This arm carries the forearm of a 300 kg palletizing robot. Measure from the shoulder axis with the arm upright; y is to the left of the robot's middle.

- Left: the reducer's output, face at y 212, pilot 170, 21 M12 threads on a 210 circle. Its screws can only come from the arm's side.
- Right: a bearing stub with a 164 flange, seated at y -148 and held by eight M10 screws on a 136 circle. A crank turns beyond y -172.
- Top, 1,200 up: a forearm hub 280 wide. Its two axles have 125 spigots and flanges that seat at y ±208, each held by six M8 screws on a 166 circle.
- Balancer: an eye 46 wide on a 40 pin, at y 153, 224 behind and 86 below the shoulder. It pulls with up to 18 kN.
- Stops: two pads on the turret that carries the arm end its swing. They strike a block on its right side, 243 from the shoulder axis at y -263, with up to 750 J. The crank and the forearm meet 50 mm buffers on the arm's back, 335 and 958 up at y -88, with up to 570 J.

The shoulder moment is 7.9 kN m at rest and 13.5 at its peak. A 22 mm cable bundle climbs inside. Indoors, 200 a year.

Stiffness decides this arm, since any bending shows at the tool. A closed box with a fork at each end, hollow for the cables, is a natural cored sand casting; ductile iron gives it stiffness at a fair price.

The box is 388 wide and 218 deep with 16 mm walls. At 7.9 kN m it sees about 6 MPa. If it ran the whole length, the elbow would sink about 0.16 mm.

The foot is split into two legs 208 mm apart. M12 x 140 screws, 152 long with their heads, go in through that gap and into the reducer. Holes in the right leg let the counterbore tool reach their seats.

The upper fork is 286 wide inside, 3 mm clear of the hub on each side. Its bores are finished in one holding so that the axles line up.

Two lugs 28 thick and 50 apart hold the balancer's pin on both sides of its eye. A hatch in the back opens the cable way.

CAD program (build123d, mm):

```python
"""Lower arm."""

import math
from collections import namedtuple
from functools import cache
from build123d import *

def polar(radius, angle, about=(0, 0)):
    return about[0] + radius * math.cos(math.radians(angle)), about[1] + radius * math.sin(math.radians(angle))


def frame(at, angle=0):
    """A link's place: its pivot at (x, z), raised by an angle."""
    return Pos(at[0], 0, at[1]) * Rot(0, -angle, 0)


def facing(origin, normal, x_dir=(0, 1, 0)):
    """A place on a face; its z points out of the metal."""
    return Plane(origin, x_dir, normal).location


def side(at, y, way):
    """A place at (x, z) on a face that looks left (way 1) or right (way -1)."""
    return facing((at[0], y, at[1]), (0, way, 0), (1, 0, 0))


def level(at, z, way=1):
    """A place at (x, y) on a face that looks up (way 1) or down (way -1)."""
    return facing((*at, z), (0, 0, way), (1, 0, 0))


def slanted(at, y, angle):
    """A place at (x, z) on a face that looks along an angle in the side view."""
    x, z = polar(1, angle)
    return facing((at[0], y, at[1]), (x, 0, z))


def down(place, depth):
    return place * Pos(0, 0, -depth)


def ring(place, circle, count, start=0):
    return [place * Pos(*polar(circle / 2, start + 360 * k / count)) for k in range(count)]


def grid(place, xs, ys):
    return [place * Pos(x, y) for x in xs for y in ys]


AXIS, HERE, FLIP, BOTH = (0, 0), Location(), Rot(180, 0, 0), (1, -1)
ARM_LENGTH = 1200
LEAN, RAISE = 5.5, 1  # lower arm back from upright, forearm above level
BALANCER_Y = 153
LUG_ANGLE = 201  # puts the balancer's dead centre where the arm leans 21 degrees forward
LUG = polar(240, LUG_ANGLE)  # balancer pin on the arm's foot
Thread = namedtuple("Thread", "pitch drill clear head key counterbore")
M = {4: Thread(0.7, 3.3, 4.5, 7, 3, 8), 5: Thread(0.8, 4.2, 5.5, 8.5, 4, 10), 6: Thread(1, 5, 6.6, 10, 5, 11),
     8: Thread(1.25, 6.8, 9, 13, 6, 15), 10: Thread(1.5, 8.5, 11, 16, 8, 18), 12: Thread(1.75, 10.2, 13.5, 18, 10, 20),
     16: Thread(2, 14, 17.5, 24, 14, 26), 24: Thread(3, 21, 25, 36, 19, 44)}  # ISO 261, ISO 273, ISO 4762
Taper = namedtuple("Taper", "bore od width cone cup cone_corner cup_corner roller count angle lean apex slant")
B30214 = Taper(70, 125, 26.25, 24, 21, 2, 1.5, 12.9, 20, 15.996, 14.144, -179.922, 199.5)
STOCK = 3  # left on cast faces for machining
BREAK, DEBURR = 1, 0.4  # chamfers: round a casting's milled face, and on other cut edges
LEAD = 0.8  # lead-in chamfers
FINE = 0.02  # what a seat is bored over its pilot's nominal size, where it is finished in line with another
Seat = namedtuple("Seat", "place d depth cored lead lined", defaults=(0, LEAD, False))  # a round bore or recess; lined: finished in one holding with its fellow
Spot = namedtuple("Spot", "place d cored height", defaults=(0, STOCK))  # a round face, cleared of what stands on it
Flat = namedtuple("Flat", "place shape")  # a face of any outline
Drilled = namedtuple("Drilled", "place d depth reamed", defaults=(False,))
Tapped = namedtuple("Tapped", "place size depth fine", defaults=(0,))  # fine: its pitch, if not coarse
Counterbore = namedtuple("Counterbore", "place d depth")  # sunk with a long flat drill
Slotted = namedtuple("Slotted", "place d depth length")  # a hole drawn out along x
Mouth = namedtuple("Mouth", "place d lead", defaults=(DEBURR,))  # the broken edge of a hole that a hand meets
ZERO_PIN = 10  # a gauge pin of this size passes a reamed hole in each of two links when their axis stands at zero: the arm 5.5 degrees back, the forearm 1 up


def pitch_of(hole):
    return hole.fine or M[hole.size].pitch


def tap_drill(hole):
    return hole.size - hole.fine if hole.fine else M[hole.size].drill


def drill_depth(hole):
    return hole.depth + 3 * pitch_of(hole)


def earth_point(place):
    """A ring lug's place. No mill reaches it, so it is masked from the paint and scraped bright at assembly"""
    return Tapped(place, 6, 14)


def slot_plan(slot):
    return wrap(*[(way * (slot.length - slot.d) / 2, 0, slot.d / 2) for way in BOTH]).face()


def tooling(places, depth, sunk=8, wide=20):
    """Holes by which a casting is screwed to the machine's table, sunk under a face that is milled"""
    return [cut for p in places for cut in [Drilled(p, wide, sunk)] * bool(sunk) + [Drilled(down(p, sunk), 9, depth - sunk)]]


def turned(profile):
    """A solid about z from its half section (radius, z)."""
    with BuildPart() as solid:
        with BuildSketch(Plane.XZ):
            with BuildLine():
                Polyline(*profile, close=True)
            make_face()
        revolve(axis=Axis.Z)
    return solid.part


def removed(cut):
    """The metal that a machined feature takes away."""
    point = math.tan(math.radians(31))  # a drill's 118 degree point
    if isinstance(cut, Flat):
        return Solid.extrude(cut.shape.face(), (0, 0, STOCK + 1)).moved(cut.place)
    if isinstance(cut, Slotted):
        return Solid.extrude(slot_plan(cut), (0, 0, cut.depth + 1)).moved(down(cut.place, cut.depth))
    if isinstance(cut, Spot):
        half = [(0, 0), (cut.d / 2, 0), (cut.d / 2, cut.height + 1), (0, cut.height + 1)]
    elif isinstance(cut, Seat):
        mouth = [(cut.d / 2 + cut.lead, 0)] if cut.lead else []
        half = [(0, 0), *mouth, (cut.d / 2, -cut.lead), (cut.d / 2, -cut.depth), (0, -cut.depth)]
    elif isinstance(cut, Mouth):
        half = [(0, 0), (cut.d / 2 + cut.lead, 0), (cut.d / 2 - cut.lead, -2 * cut.lead), (0, -2 * cut.lead)]
    elif isinstance(cut, Counterbore):
        half = [(0, 1), (cut.d / 2, 1), (cut.d / 2, -cut.depth), (0, -cut.depth)]
    elif isinstance(cut, Drilled):
        half = [(0, 1), (cut.d / 2, 1), (cut.d / 2, -cut.depth), (0, -cut.depth - point * cut.d / 2)]
    else:
        major, core, deep = cut.size / 2, tap_drill(cut) / 2, drill_depth(cut)
        half = [(0, 1), (major, 1), (major, -cut.depth), (core, -cut.depth), (core, -deep), (0, -deep - point * core)]
    return turned(half).moved(cut.place)


def machine(cuts):
    """Cuts faces, seats and holes out of the part that is being built."""
    for kind in (Flat, Spot, Seat, Slotted, Counterbore, Drilled, Tapped, Mouth):
        if tools := [removed(cut) for cut in cuts if isinstance(cut, kind)]:
            add(tools, mode=Mode.SUBTRACT)


def wrap(*circles):
    """An outline drawn anticlockwise round circles (x, y, radius); a negative radius is a hollow."""
    ways = [math.atan2(b[1] - a[1], b[0] - a[0]) + math.asin((a[2] - b[2]) / math.dist(a[:2], b[:2]))
            for a, b in zip(circles, circles[1:] + circles[:1])]

    def touch(circle, way):
        return circle[0] + circle[2] * math.sin(way), circle[1] - circle[2] * math.cos(way)

    with BuildSketch() as shape:
        with BuildLine():
            for k, circle in enumerate(circles):
                if circle[2]:
                    sweep = (ways[k] - ways[k - 1]) % math.copysign(math.tau, circle[2])
                    ThreePointArc(*[touch(circle, ways[k - 1] + sweep * part) for part in (0, 0.5, 1)])
                Line(touch(circle, ways[k]), touch(circles[(k + 1) % len(circles)], ways[k]))
        make_face()
    return shape.sketch


def outline(*corners):
    """A polygon through corners (x, y, corner radius)."""
    circles = []
    for before, (x, y, radius), after in zip(corners[-1:] + corners[:-1], corners, corners[1:] + corners[:1]):
        come, go = math.atan2(y - before[1], x - before[0]), math.atan2(after[1] - y, after[0] - x)
        turn = (go - come + math.pi) % math.tau - math.pi
        radius = math.copysign(radius, turn)
        circles.append((*polar(radius / math.cos(turn / 2), math.degrees(come + turn / 2) + 90, (x, y)), radius))
    return wrap(*circles)


def oblong(x0, x1, y0, y1, radius=0):
    return outline((x0, y0, radius), (x1, y0, radius), (x1, y1, radius), (x0, y1, radius))


def disc(at, radius):
    with BuildSketch() as shape:
        with Locations(at):
            Circle(radius)
    return shape.sketch


def prism(shape, plane, depth, edge=0):
    with BuildPart() as solid:
        with BuildSketch(plane):
            add(shape)
        extrude(amount=depth)
        if edge:
            ends = solid.faces().filter_by(plane)
            fillet(ends.edges(), edge)
    return solid.part


def across(shape, y0, y1, edge=0):
    """A side view (x, z), from y0 to y1."""
    return prism(shape, Plane.XZ.offset(-max(y0, y1)), abs(y1 - y0), edge)


def upright(shape, z0, z1, edge=0):
    """A plan (x, y), from z0 to z1."""
    return prism(shape, Plane.XY.offset(z0), z1 - z0, edge)


def lengthwise(shape, x0, x1, edge=0):
    """An end view (y, z), from x0 to x1."""
    return prism(shape, Plane.YZ.offset(x0), x1 - x0, edge)


def boss(place, d, back, proud=STOCK, edge=0):
    """A round boss that ends at a place, with its stock."""
    return upright(disc(AXIS, d / 2), -back, proud, edge).moved(place)


def broken(part, way=(0, 0, 1)):
    """A cast body whose furthest face one way is chamfered deeper than its stock, so that milling leaves no square edge."""
    with BuildPart() as solid:
        add(part)
        chamfer(solid.faces().group_by(Axis((0, 0, 0), way))[-1].edges(), STOCK + BREAK)
    return solid.part


def faced_boss(place, d, back):
    return broken(boss(HERE, d, back)).moved(place)


def blended(part, radius, where=lambda spot: True):
    """A casting with its sharp edges and inside corners rounded, wherever the radius has room."""
    def sharp(solid):
        faces = {}
        for face in solid.faces():
            for edge in face.edges():
                faces.setdefault(edge, []).append(face)
        return [edge for edge, pair in faces.items() if len(pair) == 2 and edge.length > 2 * radius and where(edge @ 0.5)
                and pair[0].normal_at(edge @ 0.5).get_angle(pair[1].normal_at(edge @ 0.5)) > 25]

    solid = part.solid()
    for edge in sorted(sharp(solid), key=lambda e: (-round(e.length), *(round(v) for v in e @ 0.5))):
        if edge in set(solid.edges()):
            try:
                solid = solid.fillet(radius, [edge]).solid()
            except Exception:  # no room for the radius: the edge stays sharp
                continue
    return solid


Cap = namedtuple("Cap", "od rim crown crown_height bearing spigot recess screw count circle screw_length")
ELBOW_CAP = Cap(190, 14, 136, 10, B30214, 64, 0, 8, 6, 166, 20)
EAR_INNER = 143
ELBOW_OUTER = 208
Stub = namedtuple("Stub", "cap outer spigot seal seat relief inner")  # seal, seat, relief and inner are sizes in the forearm's hub, and shape nothing here
ELBOW_SEAL = (100, 125, 12)
ELBOW_STUB = Stub(ELBOW_CAP, ELBOW_OUTER, 125, ELBOW_SEAL, 42, 112, 54)


def cap_holes(place, cap):
    return ring(place, cap.circle, cap.count, 180 / cap.count)


def cap_threads(place, cap):
    return [Tapped(p, cap.screw, cap.screw_length) for p in cap_holes(place, cap)]


def bearing_ear(place, cap, bore, thick, face, cored=0):
    """A fork's ear, bored through in line with the other: for one bearing and its seal, or for a stub axle."""
    return [Spot(place, face, cored), Seat(place, bore, thick + 1, cored, lined=True), *cap_threads(place, cap)]


def stub_ear(place, stub, face):
    return bearing_ear(place, stub.cap, stub.spigot + FINE, stub.outer - EAR_INNER, face, stub.spigot - 8)


Bolts = namedtuple("Bolts", "circle count start size length")
FOOT_Y = 212
J2_PILOT = 170
J2_CARRIER_BOLTS = Bolts(210, 21, 90, 12, 45)
HEAD_SUNK = 13  # of the M12 screws
DRAIN_HOLE = 22


def bolt_ring(place, bolts):
    return ring(place, *bolts[:3])


BUFFER = (50, 36, 8)
POINTER_HOLES = ((-5, 5), (0,))
J2_ZERO = (0, 226)
ARM_HALF, ARM_BACK, ARM_FRONT, ARM_WALL, FOOT_RADIUS = 194, -48, 170, 16, 195
ARM_TOP = (0, ARM_LENGTH)
ARM_SIDE = ((ARM_FRONT - 40, 40, 40), (ARM_FRONT - 620, 900, 620), (*ARM_TOP, 106), (ARM_BACK - 180, 1010, -180), (ARM_BACK - 150, 290, -150), (-110, 70, 45))
FOOT_LEFT, FOOT_RIGHT, FOOT_RING = 80, -128, -168
FOOT_HOLES = [p * FLIP for p in bolt_ring(side(AXIS, FOOT_LEFT, 1), J2_CARRIER_BOLTS)]
FOOT_WEB, LEFT_LEG_ROOM = 112, ((-46, 208, 12), (*AXIS, -200), (140, 162, 12), (140, 260, 12), (-18, 260, 12))
RIGHT_LEG_ROOM = ((-12, 220, 12), (*AXIS, -207), (140, 170, 12), *LEFT_LEG_ROOM[3:])
FORK_FLOOR, LUG_RADIUS, LUG_GAP, LUG_WIDTH, EYE_ROOM = 1052, 46, 50, 106, 182
HATCH_AT, HATCH, HATCH_HOLES = slanted((ARM_BACK - 4, 600), 0, 180), (160, 200, 38), ((-62, 62), (-82, 82))
FOOT_COVER_AT = side(AXIS, FOOT_LEFT, -1)
FOOT_COVER_HOLES = ((-21, 21), (-21, 21))
ARM_STOPS = [slanted((ARM_BACK - 8, z), -88, 180) for z in (335, 958)]
STOP_BLOCK, STOP_BLOCK_END = ((-45, 212, 4), (45, 212, 4), (57.5, 271, 4), (-57.5, 271, 4)), -295
STOP_RIB = (ARM_BACK + 8, ARM_FRONT - 8, 8 - ARM_HALF, -110, 6)  # inside the arm, behind the block
SUPPORT_BOLTS = Bolts(136, 8, 22.5, 10, 25)
SUPPORT_FLANGE = 164
SUPPORT_CORE = 104
SUPPORT_RECESS, RECESS_RADIUS, SUPPORT_PILOT = side(AXIS, FOOT_RING + 13, -1), 139, 7
SUPPORT_AT = down(SUPPORT_RECESS, SUPPORT_PILOT)
FOOT_COUNTERBORE = 25  # the thinnest drill that reaches the foot through the right leg
ELBOW_FACES = [side(ARM_TOP, way * ELBOW_OUTER, way) for way in BOTH]
LUG_FACE, LUG_CROSS, LUG_LAND = side(LUG, BALANCER_Y - LUG_WIDTH / 2, -1), 14, 42  # a screw crosses lug and pin 14 from this face; its head lands 42 from the pin's axis
LUG_SCREW = slanted(polar(LUG_LAND, LUG_ANGLE, LUG), LUG_FACE.position.Y + LUG_CROSS, LUG_ANGLE)
J3_ZERO, J3_ZERO_Y, J3_ZERO_TOP = (0, 130), (-ARM_HALF + 2, -160), 150  # on the forearm; the arm's block
J3_ZERO_AT = frame(ARM_TOP, RAISE - LEAN)
J3_POINTER = J3_ZERO_AT * level((0, J3_ZERO_Y[0] + 9), J3_ZERO_TOP + 1)
ARM_CLIP_POSTS = [side((36, 150), FOOT_LEFT, -1), slanted((ARM_FRONT - ARM_WALL - 12, 600), 18, 180), side((34, 1072), EAR_INNER, -1)]
ARM_EARTH = ARM_CLIP_POSTS[1] * Pos(-52, 0)
NECK_ROOM = ((-130, 120, 0), (10, 120, 0), (-62, 276, 0), (-130, 276, 0))  # the crank's neck passes here as the arms fold
ARM_CUTS = [
    Spot(side(AXIS, FOOT_Y, 1), 2 * FOOT_RADIUS + 4, 160), Seat(side(AXIS, FOOT_Y, 1), J2_PILOT + FINE, 6, 160, lined=True),
    # holes in the right leg pass the counterbore for the foot's screws, and the crank's screws with their driver
    *[Counterbore(down(p, SUPPORT_RECESS.position.Y - FOOT_LEFT), FOOT_COUNTERBORE + 0.5, 28) for p in FOOT_HOLES],
    *[cut for p in FOOT_HOLES for cut in (Counterbore(p, FOOT_COUNTERBORE, HEAD_SUNK),
                                          Drilled(down(p, FOOT_Y - FOOT_LEFT) * FLIP, M[12].clear, FOOT_Y - FOOT_LEFT - HEAD_SUNK))],
    *[Drilled(p, 22, FOOT_WEB - FOOT_LEFT) for p in ring(side(AXIS, FOOT_WEB, 1), 110, 6)],
    Drilled(side(AXIS, FOOT_WEB, 1), DRAIN_HOLE, FOOT_WEB - FOOT_LEFT), *[Tapped(p, 5, 12) for p in grid(FOOT_COVER_AT, *FOOT_COVER_HOLES)],
    Seat(side(LUG, FOOT_Y - 6, 1), 40, LUG_WIDTH),
    Drilled(LUG_SCREW, M[8].clear, LUG_LAND + 22), Tapped(down(LUG_SCREW, LUG_LAND + 22), 8, 21),
    Seat(SUPPORT_RECESS, SUPPORT_FLANGE + FINE, SUPPORT_PILOT, SUPPORT_FLANGE - 8, lined=True), Spot(SUPPORT_AT, SUPPORT_FLANGE - 12, SUPPORT_CORE),
    *[Tapped(p, 10, 27) for p in bolt_ring(SUPPORT_AT, SUPPORT_BOLTS)],
    Drilled(side(J2_ZERO, STOP_BLOCK_END, -1), ZERO_PIN, 20, True), Drilled(J3_ZERO_AT * side(J3_ZERO, J3_ZERO_Y[0], -1), ZERO_PIN, 34, True),
    *[Tapped(p, 4, 8) for p in grid(J3_POINTER, *POINTER_HOLES)],
    *[cut for p in ELBOW_FACES for cut in stub_ear(p, ELBOW_STUB, 206)],
    *[Tapped(p, 5, 10) for p in grid(HATCH_AT, *HATCH_HOLES)], *[Tapped(p, 8, 16) for p in ARM_STOPS],
    *[Tapped(p, 6, 14) for p in ARM_CLIP_POSTS], earth_point(ARM_EARTH)]
ARM_TOOLING = [*tooling([side(polar(81, angle, ARM_TOP), way * ELBOW_OUTER, way) for angle in (120, 300) for way in BOTH], ELBOW_OUTER - EAR_INNER),
               *tooling([side(polar(146, angle), y, 1) for angle in (0, 180, 270) for y in (FOOT_WEB, FOOT_RIGHT)], FOOT_RIGHT - FOOT_RING, 0)]


@cache
def lower_arm_casting():
    inner = ARM_HALF - ARM_WALL
    with BuildPart() as beam:
        add(across(wrap(*ARM_SIDE), -ARM_HALF, ARM_HALF, 20))
        add(lengthwise(oblong(-EAR_INNER, EAR_INNER, FORK_FLOOR, 1400, 12), -200, 250), mode=Mode.SUBTRACT)
        add(lengthwise(oblong(FOOT_RIGHT, FOOT_LEFT, -300, 200, 24), -300, 300), mode=Mode.SUBTRACT)
    with BuildPart() as casting:
        add(blended(beam.part, 6, lambda p: p.Z > 900))
        add(across(disc(AXIS, FOOT_RADIUS), FOOT_LEFT, FOOT_Y + STOCK, 6))
        add([across(shape, -260, FOOT_RING) for shape in (disc(AXIS, FOOT_RADIUS + 2), outline(*NECK_ROOM))], mode=Mode.SUBTRACT)  # room for the crank
        add(across(disc(AXIS, FOOT_RADIUS), FOOT_RING, FOOT_RIGHT))
        for y0, y1 in ((BALANCER_Y - LUG_WIDTH / 2, BALANCER_Y - LUG_GAP / 2), (BALANCER_Y + LUG_GAP / 2, FOOT_Y - 6)):
            add(across(wrap((*AXIS, 150), (*LUG, LUG_RADIUS)), y0, y1, 4))
        add(across(disc(LUG, 110) - disc(AXIS, EYE_ROOM), BALANCER_Y - LUG_GAP / 2, BALANCER_Y + LUG_GAP / 2), mode=Mode.SUBTRACT)
        add([faced_boss(p, 200, 30) for p in ELBOW_FACES])
        add(across(outline(*STOP_BLOCK), STOP_BLOCK_END, -180, 3))
        add(across(outline((-28, 90, 5), (28, 90, 5), (15, J3_ZERO_TOP + 1, 5), (-15, J3_ZERO_TOP + 1, 5)), *J3_ZERO_Y, 3).moved(J3_ZERO_AT))
        add([boss(p, BUFFER[0] + 6, 16, 0, 2) for p in ARM_STOPS])
        add(upright(oblong(-HATCH[0] / 2 - 4, HATCH[0] / 2 + 4, -HATCH[1] / 2 - 4, HATCH[1] / 2 + 4, HATCH[2] + 4), -10, 0, 2).moved(HATCH_AT))
        # the hollow, with a cable way through each bulkhead
        add(across(outline((ARM_BACK + ARM_WALL, 226, 20), (ARM_FRONT - ARM_WALL, 226, 20), (ARM_FRONT - ARM_WALL, 950, 300), (140, FORK_FLOOR - 20, 20),
                           (ARM_BACK + ARM_WALL, FORK_FLOOR - 20, 20)), -inner, inner, 14), mode=Mode.SUBTRACT)
        add(upright(oblong(-24, 116, -70, 50, 24), 150, 1080), mode=Mode.SUBTRACT)
        add([across(wrap(*LEFT_LEG_ROOM), FOOT_LEFT + 24, inner - 2, 8), across(wrap(*RIGHT_LEG_ROOM), 2 - inner, FOOT_RIGHT - 22, 8)], mode=Mode.SUBTRACT)
        add([across(shape, FOOT_WEB, 260, 8) for shape in (disc(AXIS, 158) - disc(AXIS, 126), disc(AXIS, 80))],
            mode=Mode.SUBTRACT)  # the foot is cored from the reducer's side
        add(upright(oblong(-56, 56, -76, 76, 36), -40, 10).moved(HATCH_AT), mode=Mode.SUBTRACT)
        add([boss(ARM_CLIP_POSTS[1], 30, 16, 0), boss(ARM_EARTH, 24, 16, 0), upright(oblong(*STOP_RIB), 262, 262 + ARM_WALL, 4)])
        add([upright(disc(AXIS, SUPPORT_FLANGE / 2 - 4), STOCK, 40).moved(SUPPORT_AT), upright(disc(AXIS, RECESS_RADIUS), 0, 20).moved(SUPPORT_RECESS),
             upright(oblong(-16, 16, -30, 30), 0, 10).moved(LUG_SCREW)], mode=Mode.SUBTRACT)
        add([across(disc(AXIS, SUPPORT_CORE / 2), -200, -100), across(disc(ARM_TOP, ELBOW_STUB.spigot / 2 - 4), -250, 250)], mode=Mode.SUBTRACT)
    return casting.part


with BuildPart() as arm:
    add(lower_arm_casting())
    machine(ARM_CUTS + ARM_TOOLING)

result = arm.part
```
